A coolant cabinet's welded frame needs a rail along the top of each side, between the corner posts. Measure from the frame's outer side face and its top.

- The posts are 1,070 mm apart. Each has a 2 mm flange, 25 to 27 mm in from the outer face, that reaches 35 mm into the gap.
- A 13 kg side panel closes below the rail. Its top edge lies 49 mm down, and it is lifted 3.5 mm to come off.
- The panel's foam presses on a face 25 mm in.
- Two hooks that carry the panel are welded to that face, 61 to 71 mm down and 380 mm either side of mid-length.
- The sheet roof rests on top.
- Indoor air; 600 a year.

One wall has to serve both foam and hooks, with its outer face 25 mm in. The loads are light and the posts' flanges are 2 mm thick, so I fold the whole rail from 2 mm mild steel to match. It is laser cut, bent, welded into the frame and powder coated with it.

The outer web is 44 mm high. That leaves 5 mm above the panel, enough for the 3.5 mm lift. Below it the sheet steps in and turns down for 27 mm, ending 71 mm from the top, level with the foot of the hooks. A lip at the top runs 25 mm inward under the roof and stiffens the web.

The posts' flanges lie in the same plane as the seat. So for 35 mm at each end I cut away everything more than 20 mm in, and the rail still butts against the posts with its web. Each hook carries only about 65 N, so strength doesn't decide the section.

CAD program (CadQuery, mm):

```python
"""Top rail.

x runs inward from the frame's outer side face, and z along the rail from mid-length.
y runs up from the foot of the outer web, 44 mm below the frame's top.
"""

import cadquery as cq

DEPTH = 1150
SHEET = 2
POST_SIDE = 40
RAIL, TOP_RAIL = 50, 44
REBATE, POST_SEAT, RAIL_SEAT = 25, 35, 27  # the panels' seats
OPENING_W = DEPTH - 2 * POST_SIDE

height = TOP_RAIL
seat, top = REBATE + SHEET, height - SHEET

# Sheet folded along z
rail = (
    cq.Workplane("XY")
    .polyline(
        [
            (REBATE, -RAIL_SEAT),
            (seat, -RAIL_SEAT),
            (seat, SHEET),
            (SHEET, SHEET),
            (SHEET, top),
            (REBATE, top),
            (REBATE, height),
            (0, height),
            (0, 0),
            (REBATE, 0),
        ]
    )
    .close()
    .extrude(OPENING_W / 2, both=True)
)

# the inside radius is one thickness, the outside radius two
bends = [
    ((REBATE, 0), (seat, SHEET)),
    ((SHEET, SHEET), (0, 0)),
    ((SHEET, top), (0, height)),
]
for inside, outside in bends:
    rail = rail.edges(cq.selectors.NearestToPointSelector((*inside, 0))).fillet(SHEET)
    rail = rail.edges(cq.selectors.NearestToPointSelector((*outside, 0))).fillet(2 * SHEET)

# room for the posts' seats
for z in (-OPENING_W / 2, OPENING_W / 2):
    rail = rail.cut(
        cq.Workplane("XY").box(20, 4 * RAIL, 2 * POST_SEAT).translate((REBATE + 5, 0, z))
    )

result = rail
```
